- In the force cell of a balance, this part passes the pull of the load from a hanger up to a lever.
- Datum: centre of the hanger's seat. That seat is flat and upright, 8 mm high. The lever's seat faces the opposite way, on the other side of this part, centred 25.5 mm higher, and is 5 mm high.
- Each seat has two M2 threads, 2.75 mm either side of centre, and a clamp bar 11 x 5 mm.
- Motion: the lever turns 0.26° each way about a pivot 7 mm from the link. The hanger moves straight up and down, about 0.03 mm.
- Pull: about 3.5 N in use (2.2 N from the load, the rest from the weight of hanger and pan), up to 20 N when someone pushes on the pan.
- It must allow that turning at two defined heights, with no play, no friction and little stiffness, and return exactly.
- A strong magnet sits 49 mm away.
- 3,000 a year, indoors, dry.

No play and no friction means a joint that bends, not one that turns on a pin. The link is therefore a single strip of 0.1 mm beryllium copper, which springs back well and ignores the magnet. It is cut flat on the laser, with the fume drawn off and filtered, because it contains beryllium, which harms the lungs.

The strip is 6 mm wide. Two pairs of round notches, 3.6 mm across, narrow it to 2.4 mm at 6 and 20.5 mm above the datum. Those necks fix the heights at which it bends, and at their narrowest they have 40% of the plain strip's bending stiffness. The notches start 0.2 mm clear of the hanger's seat and 0.7 mm clear of the lever's, so the clamps do not grip them.

At 20 N a neck carries 20 / (2.4 x 0.1) = 83 MPa, low for this alloy.

Each end widens to an 11 x 5 mm pad that matches its clamp bar, with 2.2 mm holes for the M2 screws.

CAD program (CadQuery, mm):

```python
"""Link, drawn flat: its height runs along Y, and the centre of the hanger's seat is at Y = 40."""

import cadquery as cq

FOIL = 0.1
LEVER_Z = 63
LEVER_T = 5
LINK_Z = 40
CLAMP = (11, 5)
CLAMP_X = 2.75
LEVER_MID = LEVER_Z + LEVER_T / 2
SIDES = (1, -1)


def clamp_holes(v, *us):
    return [(u + s * CLAMP_X, v) for u in us for s in SIDES]


LINK_NECKS = (LINK_Z + 6, LEVER_Z - 2.5)

strip = (
    cq.Workplane("XY")
    .center(0, (LINK_Z + LEVER_MID) / 2)
    .rect(6, LEVER_MID - LINK_Z)
    .extrude(FOIL)
)

result = (
    cq.Workplane("XY")
    .pushPoints([(0, LINK_Z), (0, LEVER_MID)])
    .rect(*CLAMP)
    .extrude(FOIL)
    .edges("|Z")
    .fillet(0.5)
    .union(strip)
)

necks = (
    cq.Workplane("XY")
    .pushPoints([(s * 3, z) for s in SIDES for z in LINK_NECKS])
    .circle(3.6 / 2)
    .extrude(FOIL)
)
holes = (
    cq.Workplane("XY")
    .pushPoints(clamp_holes(LINK_Z, 0) + clamp_holes(LEVER_MID, 0))
    .circle(2.2 / 2)
    .extrude(FOIL)
)

result = result.cut(necks).cut(holes)
```
